Closes an opening in the end of a driverless vehicle and lets charging shoes through. Heights are from the floor, depths from the outer face, widths from the centreline.

- Opening: 504 mm wide, from 169 to 352 high, in 2 mm skin.
- Two 6 mm pivot pins at 184 high and 14 deep, on lugs whose inner faces stand 251 out.
- It folds down 90° and must lie level. Two fixed hooks, 249 out, offer their undersides at 204 high, between 38 and 69 deep.
- Charging shoes, 30 wide and 80 high, at 117 each side and 230 high.
- A flush latch needs an 84 x 52 cut-out centred at 296 high, and four M3 screws at 98 x 60.
- A hand may press the open edge with 100 N.
- Painted, indoors; 100 a year.

One piece of 2 mm DC01, cut by laser and bent, gives the face and both side lips. The lips are 34 mm deep and carry the pivot holes, so there are no separate hinges.

Each lip runs on below the face as a heel, to 48 mm under the pivots. With the door down, the heels lie under the hooks and hold it level. 100 N at the edge, 166 mm out, puts about 170 N on each heel, or 24 MPa at its root.

The face is 500 mm wide, with 2 mm gaps at the sides and top. The lower gap is 3.5 mm, because the bottom edge dips as it swings inward; it passes the sill with just over 1 mm to spare, and the open face lies 1 mm above it.

The slots are 46 x 96 mm and leave 8 mm round each shoe. The lower edge also has two shallow notches, 42 x 3 mm.

The model, in build123d:

```python
"""Charge door. y is the height from the floor, x runs across from the centreline, and z points out of the vehicle."""

import math
from build123d import *

SKIN = 2
EDGE_BREAK, HAND_HOLE = 0.2, 50  # cut edges that a hand meets are broken: outlines, and openings from this size up
DOOR_W, DOOR_SILL, DOOR_HEAD, DOOR_LIP, DOOR_GAP, SILL_GAP = 500, 169, 352, 34, 2, 3.5
HINGE_IN = 14
HINGE_Z = DOOR_SILL + HINGE_IN + 1
HEEL = 48
LATCH_Z = 296
LATCH_SCREWS = (98, 60)
LATCH_CUT = (84, 52)
CHARGE_Y = 117
CHARGE_Z = 230
CHARGE_SLOT = (46, 96)
DOOR_NOTCH = (42, 3)
CLEAR = {3: 3.4, 4: 4.5, 5: 5.5, 6: 6.6, 8: 9, 10: 11, 12: 13.5}


def grid(a, b):
    """Four points, a by b about the origin."""
    return [(i * a / 2, j * b / 2) for i in (-1, 1) for j in (-1, 1)]


def outline(*points):
    """A sketch through these corners, in either sense."""
    area = sum(a[0] * b[1] - b[0] * a[1] for a, b in zip(points, points[1:] + points[:1]))
    with BuildSketch(mode=Mode.PRIVATE) as sketch:
        Polygon(*(points if area > 0 else points[::-1]), align=None)
    return sketch.sketch


def span(x0, x1, y0, y1, radius=0):
    """A rectangle from edge to edge."""
    with BuildSketch(mode=Mode.PRIVATE) as sketch:
        with Locations(((x0 + x1) / 2, (y0 + y1) / 2)):
            if radius:
                RectangleRounded(abs(x1 - x0), abs(y1 - y0), radius)
            else:
                Rectangle(abs(x1 - x0), abs(y1 - y0))
    return sketch.sketch


def dots(diameter, points):
    """Circles of one size."""
    with BuildSketch(mode=Mode.PRIVATE) as sketch:
        with Locations(*points):
            Circle(diameter / 2)
    return sketch.sketch


def strip(points, thickness, radius):
    """The section of a bent sheet: one face runs through the points, the metal lies to their left, and each bend has this inner radius."""
    path = [Vector(p) for p in points]
    ways = [(b - a).normalized() for a, b in zip(path, path[1:])]
    normals = [Vector(-w.Y, w.X) for w in ways]
    other = [p + (a + b) * (thickness / (1 + a.dot(b))) for p, a, b in zip(path, normals[:1] + normals, normals + normals[-1:])]
    with BuildSketch(mode=Mode.PRIVATE) as sketch:
        add(outline(*[(p.X, p.Y) for p in path + other[::-1]]))
        for k, (a, b) in enumerate(zip(ways, ways[1:]), 1):
            inner, outer = (other[k], path[k]) if a.cross(b).Z > 0 else (path[k], other[k])
            fillet(sketch.vertices().sort_by_distance(outer)[0], radius + thickness)
            fillet(sketch.vertices().sort_by_distance(inner)[0], radius)
    return sketch.sketch


def brushed(sheet, thickness, edge, smallest=HAND_HOLE):
    """A sheet with its outline and openings broken on both sides; an edge of 0 leaves it as the laser cuts it."""
    # the brushes also dress the rims of the smaller holes, which are drawn square
    with BuildPart(mode=Mode.PRIVATE) as piece:
        add(sheet)
        if edge:
            cut, sides = piece.faces().group_by(lambda face: 2 * face.area > thickness * sum(e.length for e in face.edges()))
            small = {e for face in sides for hole in face.inner_wires() if round(hole.length / math.pi, 1) < smallest for e in hole.edges()}
            rims = set(sides.edges()) - small
            chamfer([e for e in cut.edges() if e in rims], edge)
    return piece.part


def door(*cuts):
    """A door with two lips that carry its pivots and end in heels; its face lies on z = 0."""
    low, x = DOOR_SILL + SILL_GAP, DOOR_W / 2
    with BuildPart(mode=Mode.PRIVATE) as leaf:
        extrude(Plane.XZ.offset(-low) * strip([(x, -DOOR_LIP), (x, 0), (-x, 0), (-x, -DOOR_LIP)], SKIN, SKIN), low - DOOR_HEAD + DOOR_GAP)
        for offset in (-x, x - SKIN):
            extrude(Plane.YZ.offset(offset) * span(HINGE_Z - HEEL, low, -DOOR_LIP, -3 * SKIN), SKIN)
        extrude(Plane.YZ * dots(6.3, [(HINGE_Z, -HINGE_IN)]), x, both=True, mode=Mode.SUBTRACT)
        for cut in cuts:
            extrude(cut, -SKIN, mode=Mode.SUBTRACT)
    return leaf.part


edge = EDGE_BREAK

w, h = CHARGE_SLOT
slots = [span(y - w / 2, y + w / 2, CHARGE_Z - h / 2, CHARGE_Z + h / 2, 2) for y in (-CHARGE_Y, CHARGE_Y)]
(long, high), low, x = DOOR_NOTCH, DOOR_SILL + SILL_GAP, DOOR_W / 2 - 3 * SKIN
notches = [span(way * (x - long), way * x, low, low + high) for way in (-1, 1)]

result = brushed(door(*slots, *notches, span(-LATCH_CUT[0] / 2, LATCH_CUT[0] / 2, LATCH_Z - LATCH_CUT[1] / 2, LATCH_Z + LATCH_CUT[1] / 2, 2), dots(CLEAR[3], [(a, LATCH_Z + b) for a, b in grid(*LATCH_SCREWS)])), SKIN, edge)
```
